Above each sliding table's guide runs a long fixed cover. The table's saddle wraps round it: part passes beneath, part beside, and the table passes above. Operators will lean a hand on it, so allow 100 N anywhere; it must not touch the saddle.

Heights are from the deck's top.
- Two end blocks, 12 mm thick and 98 mm wide, carry it. Their tops are at 17.5 mm, their outer faces 506 mm apart. Each has one M4 thread, central, 6 mm in from the outer face.
- The saddle's floor passes at 13 mm.
- Its uprights are 102 mm apart inside.
- The table's underside passes at 26 mm, also over the ends.

Screws and dirt fall on the cover. It is visible. We build 400 of them a year.

Sag under the hand sets the thickness. The free span is 482 mm. A bar 98 mm wide and 8 mm thick sags FL³/48EI = 0.8 mm under 100 N at mid-span. At 6 mm it would sag 1.9 mm.

The strip's top lies at 23 mm and its underside at 15 mm, 2 mm above the saddle's floor. The bar's own weight adds 0.05 mm of sag, so about 1.14 mm remains with the hand on the centre line. At the strip's edge twist leaves about 1.07 mm, before paint and tolerances. Above it, 3 mm to the table leaves room for a button head: 2.2 mm high, it clears the table by 0.8 mm.

Flat bar can bow by several tenths of a millimetre over this length, and that sets the thickness of the ends. Ends of 4.5 mm would put the strip 1 mm lower and leave only 0.07 mm at its edge, so it could touch the saddle under the hand.

The end blocks stand higher than the strip's underside, so both ends are milled down to 5.5 mm over the last 12.5 mm. They step onto the blocks, and one M4 screw holds each end. At 98 mm wide the strip clears the uprights by 2 mm a side.

Flat bar in 6061-T6 is already close to shape; only the ends, holes and outline are milled, in two set-ups. Powder coating protects the visible face.

The model, in CadQuery:

```python
"""Y cover strip. A flat bar that bears a leaning hand; its ends step onto the end blocks.

The origin is the middle of one end's upper edge, 23 above the deck's top.
"""

import cadquery as cq

CLEAR = {3: 3.4, 4: 4.5, 5: 5.5, 6: 6.6, 8: 9}  # ISO 273 medium
BASE_L = 506
CROSS_T = 12
CROSS_YS = (CROSS_T / 2, BASE_L - CROSS_T / 2)
BED_L = BASE_L - 2 * CROSS_T
STRIP_W = 98
STRIP_T = 8
STRIP_END_T = 5.5  # holds the bar 2 above the saddle's floor

middle = cq.Workplane("XY", origin=(0, BASE_L / 2, 0))

strip = (
    middle.rect(STRIP_W, BASE_L)
    .extrude(-STRIP_END_T)
    .union(middle.rect(STRIP_W, BED_L - 1).extrude(-STRIP_T))
    .faces(">Z")
    .workplane(origin=(0, 0, 0))
    .pushPoints([(0, y) for y in CROSS_YS])
    .hole(CLEAR[4])
)

result = strip
```
